A small laboratory shaker moves its table in a circle of 1.5 mm radius without letting it turn. One driven crank moves the table. Two free cranks, the subject here, keep it parallel. 300 are needed a year.

The fixed base is a channel, open upward. Heights are from its floor, on the crank's own axis.

- Base bearing: type 625, 5 mm bore, 16 mm outside, 5 mm wide. Its top face is at 0.
- Table bearing: the same type, with its lower face at 15.5, and its axis 1.5 mm beside the base bearing's.
- In both bearings the inner ring is 8.5 mm across, and the outer ring begins at 9 mm.
- A rotating counterweight comes within 9.6 mm of the crank's axis.
- Speed: up to 1800 rpm.
- Load: 13 N sideways at the middle of the table bearing, turning with the crank, if one crank has to take it all.
- Occasional splashes are possible.

Each end is a journal 5 mm long, as wide as its bearing. At 5.005 mm it is a light press fit in the 5 mm bore, so the ring can't creep on the shaft.

Between them is an 11 mm round web. It is wide enough to carry the upper journal's shoulder, which reaches 1.5 + 3.5 = 5 mm off axis, and it clears the counterweight by 4.1 mm. The web would rub on the outer rings, so a shoulder 7 mm across and 0.5 mm high at each end touches the inner ring only.

The 13 N act 18 mm above the lower journal's root: 234 N mm over 12.3 mm³ gives 19 MPa. That is low for stainless steel, and since the load turns with the crank, the bending doesn't reverse.

Type 303 turns well and resists splashes. The lower journal and web are turned on centre from bar. The part is then held 1.5 mm off centre for the upper journal. That offset must match the driven crank's, or the table binds.

The part in build123d (millimetres):

```python
"""Idle crank, about its lower journal's axis. The base's floor, from which the brief gives heights, is at z = -23.5 here."""

import math
from functools import cache
from build123d import *

Z = Vector(0, 0, 1)
HERE = Location()
UPRIGHT = (Align.CENTER, Align.CENTER, Align.MIN)


def frame(at, z_dir, x_dir=None):
    return Location(Plane(origin=Vector(at), x_dir=x_dir, z_dir=z_dir))


ORBIT = 1.5
SHAKER_FLOOR = -23.5
TABLE_Z = (-8, -1)
JOURNAL = 5.005
JOURNAL_L = 5
CRANK_SHOULDER = 7
CRANK_WEB = 11


def outline(corners):
    """A face through corners (a, b) or (a, b, radius)."""
    points, turns = [Vector(c[0], c[1]) for c in corners], []
    for k, corner in enumerate(corners):
        p, r = points[k], corner[2] if len(corner) > 2 else 0
        back, on = (points[k - 1] - p).normalized(), (points[(k + 1) % len(points)] - p).normalized()
        half = math.radians(back.get_angle(on)) / 2
        turns.append((p + back * r / math.tan(half), p + (back + on).normalized() * (r / math.sin(half) - r), p + on * r / math.tan(half)) if r else (p, None, p))
    edges = []
    for (start, middle, end), following in zip(turns, turns[1:] + turns[:1]):
        if middle is not None:
            edges.append(Edge.make_three_point_arc(start, middle, end))
        if (following[0] - end).length > 1e-6:
            edges.append(Edge.make_line(end, following[0]))
    return Face(Wire(edges))


def turned(profile, places=(HERE,), mode=Mode.ADD):
    """Revolves a profile of (radius, z) about the z axis of each place."""
    body = Solid.revolve(Plane.XZ * outline(profile), 360, Axis.Z)
    with Locations(*places):
        add(body, mode=mode)


def rods(points, way, d, length, mode=Mode.ADD):
    with Locations(*[frame(p, way) for p in points]):
        Cylinder(d / 2, length, align=UPRIGHT, mode=mode)


def crank_pin():
    rods([(ORBIT, 0, TABLE_Z[0] - 0.5)], Z, CRANK_SHOULDER, 0.5)
    turned([(0, 0), (JOURNAL / 2, 0), (JOURNAL / 2, JOURNAL_L - 0.3), (JOURNAL / 2 - 0.3, JOURNAL_L), (0, JOURNAL_L)], [Pos(ORBIT, 0, TABLE_Z[0])])


@cache
def make_idle_crank():
    low, journal, shoulder, web = SHAKER_FLOOR - JOURNAL_L, JOURNAL / 2, CRANK_SHOULDER / 2, CRANK_WEB / 2
    with BuildPart() as crank:
        turned([(0, low), (journal - 0.3, low), (journal, low + 0.3), (journal, SHAKER_FLOOR), (shoulder, SHAKER_FLOOR), (shoulder, SHAKER_FLOOR + 0.5), (web, SHAKER_FLOOR + 0.5),
                (web, TABLE_Z[0] - 0.5), (0, TABLE_Z[0] - 0.5)])
        crank_pin()
    return crank.part


result = make_idle_crank()
```
